In a small toy with one motor, a single axle carries the output gear and both wheels. Positions are from the toy's centre plane, right positive.

| Neighbour | Bore | From, to (mm) |
|---|---|---|
| Ratchet, must turn with the axle | 1.15 mm, blind | −11.5, −9.1 |
| Left wheel, turns freely | 1.6 mm | −9, −6 |
| Left bearing, plastic | 1.6 mm | −5.8, −1.5 |
| Output gear, must turn with the axle | 1.75 mm | −1.4, 2.8 |
| Right bearing, plastic, mouth 2 mm wide | 1.6 mm | 6.3, 7.4 |
| Right wheel, must turn with the axle | 1.15 mm, blind | 7.75, 11.5 |

- The gear goes on from the left, before the bearings. Ratchet and wheels follow from their own ends.
- Nothing may need a gauge to find its place along the axle.
- End play against the right bearing: about 0.1 mm.
- Torque: 10 mN·m with the motor stalled, all of which may go to one end.
- 100,000 a year. It gets wet hands and no care.

Three plastic parts must grip the axle, and two bearings and a wheel must run on it. A knurl gives the grip, but it would scrape any bore of its own size that has to pass over it. So the axle is stepped: 1.2 mm knurled ends, 1.5 mm journals and a 1.8 mm knurled seat for the gear. Each bore passes only over something smaller.

A 2.6 mm collar beside the seat stops the gear at 2.8 mm. Its other face, at 6.2 mm, runs 0.1 mm from the right bearing, and it is wide enough to cover that bearing's 2 mm mouth. The ends are at 11.5 mm each way, so the blind bores bottom on them and every part finds its own place.

The thinnest section is under the knurl of the ends. If that is 0.1 mm deep, 1 mm is left and carries 16 × 10 / (π × 1³) = 51 MPa in torsion. 304 stainless yields at about 120 MPa in shear, and it doesn't rust.

At 100,000 a year the steps are turned from 3 mm bar on a sliding-head automatic, which knurls the ends and the seat too. Heading from wire would avoid the chips, but two blows can't do it. The first has to extrude the steps, which leaves one for the collar, and that takes 3.4 × (2.6 / 1.8)² = 7.1 mm of 1.8 mm wire. That is 3.9 diameters, and one blow upsets about 2.3.

CAD program (build123d, mm):

```python
"""Axle. It lies along z, with z = 0 in the toy's centre plane and +z to the right. The knurls aren't drawn: END_D and SEAT_D are the sizes over them."""

from build123d import *

LEAD_IN = 0.3  # the length of the cones between ends, journals and seat
WHEEL_Y = 8
AXLE_D = 1.5
AXLE_L = 23
AXLE_CHAMFER = 0.2
END_D = 1.2
SEAT_D = 1.8
COLLAR_D = 2.6
CASE_Y = (6.3, 7.4)
CAM_Y, OUTPUT_Y = (-1.4, 1.2), (1.2, 2.8)
END_FLOAT = 0.1
HUB_Y = 7.75
RATCHET_Z = 1.1


def axle_profile():
    """Radius and z. Each step is smaller than the bores that pass over it, and the collar's far face takes the thrust."""
    end, tip, journal, seat, collar = AXLE_L / 2, END_D / 2, AXLE_D / 2, SEAT_D / 2, COLLAR_D / 2
    left, thrust = -WHEEL_Y - RATCHET_Z, CASE_Y[0] - END_FLOAT
    return [(0, -end), (tip - AXLE_CHAMFER, -end), (tip, AXLE_CHAMFER - end), (tip, left), (journal, left + LEAD_IN), (journal, CAM_Y[0]), (seat, CAM_Y[0] + LEAD_IN), (seat, OUTPUT_Y[1]), (collar, OUTPUT_Y[1]),
            (collar, thrust), (journal, thrust), (journal, HUB_Y - LEAD_IN), (tip, HUB_Y), (tip, end - AXLE_CHAMFER), (tip - AXLE_CHAMFER, end), (0, end)]


with BuildPart() as axle:
    with BuildSketch(Plane.XZ):
        Polygon(*axle_profile(), align=None)
    revolve(axis=Axis.Z)

result = axle.part
```
